- Closes the gap between a mower's plastic floor and a cutting motor that moves up and down through it, against hosing and wet grass.
- Datum: the floor's underside and the centre of its 196 mm opening.
- Top: clamped under the 4 mm floor by a ring, 204 mm inside and 244 mm outside. Eight 8 mm sleeves on a 224 mm circle hold the clamping gap at 2 mm.
- Bottom: clamped round a 54 mm boss, in a 1.6 mm gap between the motor and a plate.
- The plate's top moves from 23 to 113 mm below the datum. At the lowest point the motor is also 23 mm forward of centre.
- The head weighs 22 N and must sink by its own weight, with at least a third of that to spare.
- 1,000 a year.

The pull on the head decides the wall. It is 1 mm of EPDM, which stands weather and bends easily. I estimate 11 N to draw it to the lowest position, half the head's weight; that needs a test.

At the lowest position the longest side needs √(92² + 110²) = 143 mm of rubber. A plain fold would offer about 145 mm, with no slack. One flat pleat between 72 and 96 mm radius adds some 54 mm, and it still fits inside the clamping ring.

The top flange is 2 mm thick, like the gap, with holes for the sleeves. Two beads, 0.6 mm high, run inside and outside the bolt circle and are squeezed against the floor. The bottom lip is 2 mm thick in a 1.6 mm gap, so it is squeezed by a fifth.

It is pressed between two side cores on a mandrel. The pleat is an undercut, but the soft rubber can be stripped off.

The part in OpenSCAD (millimetres):

```openscad
// Bellows. Seals the tub round a cutting head; 11 N of the head's 22 draw it out to the lowest cut. Drawn folded, its beads and its lip not yet squeezed. z is the height over the ground: the floor's underside lies at 145, and the plate's top is drawn at 117.3.

$fn = 96;
FN_TURNED = 240;  // facets round the axis
FN_BEND = 48;
eps = 0.01;

T_PLATE = 4.76;
TUB_Z = 145;
GUARD_Z = 112.5;
BELLOWS_T = 1;
BELLOWS_R = [99, 121];
BELLOWS_FLANGE = 2;
BELLOWS_FOLD = [107, 121.5];
BELLOWS_BEND = 0.8;  // radius inside each bend
// a flat pleat above the bellows' cone
PLEAT_R = [72, 96];
PLEAT_GAP = 2;
PLEAT_LEAN = 1;
BELLOWS_BEADS = [104.5, 118.5];  // radii of the flange's beads
BELLOWS_BEAD = [2.5, 0.6];  // a bead's width and height
BELLOWS_LIP = [6, 2];  // the lip's width and height
RING_PCD = 224;
RING_SCREWS = 8;
RING_D = [204, 244];
RING_SLEEVE_D = 8;
GUARD_TOP = GUARD_Z + T_PLATE;
MOTOR_PAD = 54;

// The bellows' inner side (r, z), from the tub down to the motor, closed well outside the sheet.
module bellows_side() {
    neck = PLEAT_R[0];
    rim = PLEAT_R[1];
    turn = PLEAT_GAP + 2 * BELLOWS_T;
    z = TUB_Z - BELLOWS_FLANGE + BELLOWS_T;
    z1 = z - PLEAT_LEAN - turn;
    z2 = z1 - PLEAT_LEAN - PLEAT_GAP;
    z3 = z2 - PLEAT_LEAN - turn;
    fold = BELLOWS_FOLD[0] - BELLOWS_T;
    foot = GUARD_TOP + BELLOWS_T;
    margin = 10;
    polygon([
        [BELLOWS_R[1] + margin, z], [BELLOWS_R[0], z],
        [neck, z - PLEAT_LEAN], [neck, z1],
        [rim, z1 - PLEAT_LEAN], [rim, z2],
        [neck, z2 - PLEAT_LEAN], [neck, z3],
        [fold, BELLOWS_FOLD[1]], [fold, foot],
        [MOTOR_PAD / 2 - margin, foot],
        [MOTOR_PAD / 2 - margin, foot - margin],
        [BELLOWS_R[1] + margin, foot - margin]
    ]);
}

// The same side with its bends rounded.
module bent_side() {
    outer = BELLOWS_BEND + BELLOWS_T;
    offset(r = -BELLOWS_BEND, $fn = FN_BEND) offset(delta = BELLOWS_BEND)
        offset(r = outer, $fn = FN_BEND) offset(delta = -outer)
            bellows_side();
}

// The section of the folded sheet.
module sheet() {
    intersection() {
        difference() {
            bent_side();
            offset(delta = -BELLOWS_T) bent_side();
        }
        translate([MOTOR_PAD / 2, GUARD_TOP - 1])
            square([BELLOWS_R[1] - MOTOR_PAD / 2, TUB_Z - GUARD_TOP + 1]);
    }
}

module bead() {
    width = BELLOWS_BEAD[0];
    height = BELLOWS_BEAD[1];
    polygon([
        [-width / 2, -eps], [width / 2, -eps], [width / 2, 0],
        [width / 2 - height, height], [height - width / 2, height], [-width / 2, 0]
    ]);
}

difference() {
    rotate_extrude($fn = FN_TURNED) {
        sheet();
        // lip
        translate([MOTOR_PAD / 2, GUARD_TOP]) square(BELLOWS_LIP);
        for (r = BELLOWS_BEADS)
            translate([r, TUB_Z]) bead();
        // flange
        translate([RING_D[0] / 2, TUB_Z - BELLOWS_FLANGE])
            square([BELLOWS_R[1] - RING_D[0] / 2, BELLOWS_FLANGE]);
    }
    for (k = [0 : RING_SCREWS - 1])
        rotate([0, 0, k * 360 / RING_SCREWS])
            translate([RING_PCD / 2, 0, TUB_Z - BELLOWS_FLANGE - eps])
                cylinder(d = RING_SLEEVE_D, h = BELLOWS_FLANGE + 2 * eps);
}
```
